- Core of a folding arm's hinge on an outdoor drone; 80,000 a year.
- Datum: hinge axis, z up from the arm's underside.
- It is the arm's upper bearing: a 5.06 hole through the arm's roof, z 10.4 to 12.2, then a 5.03 blind hole in the body's lug, z 12.2 to 14.4. A hard landing puts 164 N sideways on it there.
- A spring, 7.0 outside with 1.0 wire, pushes it up against the roof with 42 to 57 N; the spring's upper end is at z 9.6. Up to the roof, the arm's bore round spring and pin is 7.2.
- A sliding cam with a 3.75 bore moves along it between z 1 and 4.
- A fixed cam with a 3.1 bore lies from z -5 to 0.8. Before fitting, the pin must keep cams and spring together with a DIN 6799 clip, size 2.3, 0.6 thick.
- Propeller blades sweep close below: end as high as the clip allows.

Every diameter follows from what surrounds it, and the steps come cheaply by heading wire. Stainless 304 needs no coating outdoors. Only the clip's groove is cut on a lathe.

The head is 5.0 mm across and runs up to z 14.3, through the arm and 2.1 mm into the lug. Where the landing load crosses from one to the other, shear is 164 / 19.6 = 8 MPa.

Under the head a collar, 6.8 mm across and 0.8 mm thick, seats the spring and bears on the arm's roof. Once the cartridge is fitted, the spring's force therefore bypasses the clip.

The 3.6 mm stem guides the sliding cam. It steps down to a 3.0 mm neck just above the fixed cam's floor, with 0.1 mm to spare. The groove is 2.3 mm across and 0.65 mm wide, and the pin ends only 0.6 mm past it, to leave the blades as much room as it can. DIN 6799 gives 1.0 mm there, for a fully loaded clip; this one holds only the spring, and shear in the 0.6 mm is at most 57 / (π × 2.3 × 0.6) = 13 MPa.

The model, in OpenSCAD:

```openscad
// Hinge pin.

$fn = 96;

LUG_BOTTOM = -4.0;
PIN_D = 3.6;
PIN_PLAY = 0.1;
COLLAR_D = 6.8;
COLLAR_T = 0.8;
PIN_HEAD_D = 5.0;  // the arm's upper bearing, which runs on into the upper lug
PIN_TOP = 14.3;
NECK_D = 3.0;  // the fixed cam sits on the pin's neck; the clip only keeps the loose cartridge together
CAM_FLANGE = 1.0;
CAM_FLOOR = 0.8;
CAM_LIFT = 0.9;
CAM_PRELOAD = 0.3;
SLIDER_Z = CAM_FLOOR + CAM_PRELOAD + CAM_LIFT;
SLIDER_T = 1.2;
HINGE_SPRING_FITTED_LENGTH = 6.4;  // 42 N: an arm leaves its stop at 0.13 N m and passes the hill at 0.17
COLLAR_Z = SLIDER_Z + SLIDER_T + HINGE_SPRING_FITTED_LENGTH;
HINGE_CLIP = [2.3, 6.0, 0.6];
GROOVE_PLAY = 0.05;
PIN_GROOVE_Z = LUG_BOTTOM - CAM_FLANGE - PIN_PLAY - HINGE_CLIP[2];
PIN_END = PIN_GROOVE_Z - 0.6;  // short, since the rear blades pass under the front pins as the arms fold

module pin_profile() {
    neck = NECK_D / 2;
    r = PIN_D / 2;
    collar = COLLAR_D / 2;
    head = PIN_HEAD_D / 2;
    shoulder = CAM_FLOOR + PIN_PLAY;
    top = COLLAR_Z + COLLAR_T;

    polygon([
        [0, PIN_END], [neck - 0.3, PIN_END], [neck, PIN_END + 0.3],
        [neck, shoulder], [r, shoulder],
        [r, COLLAR_Z], [collar - 0.15, COLLAR_Z], [collar, COLLAR_Z + 0.15],
        [collar, top - 0.15], [collar - 0.15, top], [head, top],
        [head, PIN_TOP - 0.3], [head - 0.3, PIN_TOP], [0, PIN_TOP]
    ]);
}

module clip_groove() {
    translate([HINGE_CLIP[0] / 2, PIN_GROOVE_Z])
        square([PIN_D - HINGE_CLIP[0] / 2, HINGE_CLIP[2] + GROOVE_PLAY]);
}

module pin() {
    rotate_extrude()
        difference() {
            pin_profile();
            clip_groove();
        }
}

pin();
```
